This plate closes a suction fan from behind, carries its motor and stands the whole unit, about 90 g, on a floor robot's chassis.

Measured from the fan's axis (x right, y up, seen from behind) and rearward from the fan housing's rim, in mm:

- Housing rim: 84 x 61 with 20 corner radius. Screw bosses at (39.5, 1), (−39.5, −1), (19, 28), (−19, −28), for 2.2 screws.
- Motor: 27.7 across and 32.6 long, behind the plate, shaft forward. Its face has a boss 10 across and 2 high, and two M2.5 threads, 4 deep, at x ±8.
- Impeller: starts 2.9 ahead of the rim near the motor screws.
- Chassis posts: tops at y −21.5, x ±24, 8.1 behind the rim, for 2.6 screws driven from above.
- Motor: 12,000 rpm, up to 12 mN m.

The yearly number is 100,000. The tool should open without side cores.

A flat plate holds the motor square, so I start with 1.8 mm of ABS in the housing's outline. A 10.1 mm hole centres the motor on its boss. Two M2.5 x 5 screws go in from the front and reach 3.2 mm into the motor, within its threads. Their heads stay 0.8 mm clear of the impeller.

Two feet, 11 mm wide and about 2 mm thick, stick out rearward and rest on the chassis posts. A round hole in a foot would lie across the tool's opening and need a side core. I make it a slot that is open at the rear, 2.9 mm wide, which forms without one and also takes up small errors between fan and chassis.

Each foot has an upright rib, 1.5 mm thick, along its inner edge. It ties the foot to the plate, so the motor does not nod.

CAD program (FreeCAD, mm):

```python
"""Fan back. The origin lies on the fan's axis, 15 mm ahead of the housing's rim; z points rearward.

FAN_Y, FAN_Z and FAN_FOOT are places in the robot, where y points rearward and z up.
"""

import math
import FreeCAD as App
import Part
from FreeCAD import Vector

SIDES = (1, -1)  # right, left, seen from behind
WALL = 2
THIN = 1.8
DRAFT = 0.6
SMALL_CLEAR = 2.4
LARGE_CLEAR = 2.9
FAN_MOTOR = (27.7, 32.6, 10, 2, 16, 2.5, 2.3, 12)
FAN_Y = 45.4
FAN_Z = 41.5
FAN_SIZE, FAN_CORNER, FAN_DEPTH = (84, 61), 20, 15
FAN_EARS = [(39.5, 1), (-39.5, -1), (19, 28), (-19, -28)]
FAN_FOOT = (24, 68.5, 20)


def polar(r, angle, about=(0, 0)):
    return Vector(about[0] + r * math.cos(math.radians(angle)), about[1] + r * math.sin(math.radians(angle)), 0)


def bearing(a, b):
    return math.degrees(math.atan2(b[1] - a[1], b[0] - a[0]))


def lean(height, draft=DRAFT):
    """How far a drafted face moves over that height."""
    return height * math.tan(math.radians(draft))


def both(points):
    return [(side * x, y) for side in SIDES for x, y in points]


def oblong(x0, x1, y0, y1, z):
    corners = [Vector(x0, y0, z), Vector(x1, y0, z), Vector(x1, y1, z), Vector(x0, y1, z)]
    return Part.makePolygon(corners + corners[:1])


def belt(*circles):
    """The outline drawn taut round circles (centre, radius), given anticlockwise."""
    runs = list(zip(circles, circles[1:] + circles[:1]))
    normals = [bearing(a, b) - math.degrees(math.acos((ra - rb) / math.dist(a, b))) for (a, ra), (b, rb) in runs]
    edges = []
    for k, ((a, ra), (b, rb)) in enumerate(runs):
        sweep = (normals[k] - normals[k - 1]) % 360
        edges.append(Part.Arc(*[polar(ra, normals[k - 1] + sweep * t, a) for t in (0, 0.5, 1)]).toShape())
        edges.append(Part.LineSegment(polar(ra, normals[k], a), polar(rb, normals[k], b)).toShape())
    return Part.Face(Part.Wire(edges))


def pair(shape):
    """The shape and its mirror image on the other side of the robot."""
    return [shape, shape.mirror(Vector(0, 0, 0), Vector(1, 0, 0))]


def drafted(x0, x1, y0, y1, z0, z1, draft=DRAFT):
    """A block from z0 to z1; it narrows toward z1."""
    d = lean(z1 - z0, draft)
    return Part.makeLoft([oblong(x0, x1, y0, y1, z0), oblong(x0 + d, x1 - d, y0 + d, y1 - d, z1)], True, True)


def holes(places, d, z0, z1):
    return [Part.makeCylinder(d / 2, z1 - z0, Vector(x, y, z0)) for x, y in places]


def fan_outline(z0, z1):
    w, h = FAN_SIZE
    plate = Part.makeBox(w, h, z1 - z0, Vector(-w / 2, -h / 2, z0))
    return plate.makeFillet(FAN_CORNER, [e for e in plate.Edges if e.BoundBox.ZLength > (z1 - z0) / 2])


top, (x, y, z) = FAN_DEPTH + THIN, FAN_FOOT
sole, screw = z - FAN_Z, y - FAN_Y

back = fan_outline(FAN_DEPTH, top)
foot = drafted(x - 5.5, x + 5.5, sole - lean(screw - top), sole + WALL + lean(screw - top), top, screw + 4)
rib = drafted(x - 5.5, x - 4, sole + 1, sole + 9, top, screw + 1, 1)
back = back.multiFuse(pair(foot) + pair(rib)).removeSplitter()

slot = belt(((x, screw), LARGE_CLEAR / 2), ((x, screw + 6), LARGE_CLEAR / 2 + 0.1))
slot.rotate(Vector(0, 0, 0), Vector(1, 0, 0), 90)
slot.translate(Vector(0, sole - 1, 0))
cuts = pair(slot.extrude(Vector(0, 4, 0)))
cuts += holes([(0, 0)], FAN_MOTOR[2] + 0.1, FAN_DEPTH, top)
cuts += holes(both([(FAN_MOTOR[4] / 2, 0)]), 2.7, FAN_DEPTH, top)
cuts += holes(FAN_EARS, SMALL_CLEAR, FAN_DEPTH, top)
back = back.cut(cuts)

result = back
Part.show(result)
```
